When power fails, a falling pin must catch this rotor and stop a motor shaft that may turn at 3,030 rpm. The rotor runs free on the 28 mm shaft, squeezed between two friction facings of 37 mm outside diameter that slip at 1.75 N m. The pin's collar is 9 mm across and stands 26.3 mm from the shaft's axis. Starting from rest on top of the rotor, and driven by its spring, it takes about 4 ms to fall 1.5 mm. The shaft should turn as little as possible before it is caught. The space is dry and closed, and 12,000 are needed a year.

The pin must find a gap long enough to fall into. Three arms leave it about 90° between them, which is 4.9 ms at 18,180° a second. Four would leave about 60°, or 3.3 ms, and the pin would bounce on. Two would let the shaft turn further.

The ring is 38 mm across, just over the facings, and the arms end at 47 mm. The collar's inner edge is at a radius of 21.8 mm, so it overlaps an arm by 1.7 mm and clears the ring by 2.8.

The collar meets an arm on its rounded corner and pushes at a slant, along a line that passes the axis at 17.9 mm. The clutch limits this load to 1.75 / 0.0179 = 98 N on an arm. With arms 6.3 mm wide in 1.5 mm strip, that bends and presses the root with about 25 MPa. Spring steel is for the blows.

At 12,000 a year a flat part is stamped. Tumbling takes the burr off the faces that rub.

CAD program (CadQuery, mm):

```python
"""Large brake star. Three arms leave the catch 90 degrees between them: 4.9 ms at full speed, where it needs 4 to fall through the star."""

import cadquery as cq

washer = (28, 37)
root, tip = 19, 23.5
STAR_T = 1.5
STAR_ARMS = 3

arm = cq.Workplane("XY").center(0, tip / 2).rect(root / 3, tip + 1).extrude(STAR_T)

star = cq.Workplane("XY").circle(root).extrude(STAR_T)
for i in range(STAR_ARMS):
    star = star.union(arm.rotate((0, 0, 0), (0, 0, 1), i * 360 / STAR_ARMS))

star = (
    star.intersect(cq.Workplane("XY").circle(tip).extrude(STAR_T))
    .edges("|Z")
    .filter(lambda e: abs(e.Center().y) > 0.1)
    .fillet(0.8)
    .cut(cq.Workplane("XY").circle(washer[0] / 2 + 0.05).extrude(STAR_T))
)

result = star
```
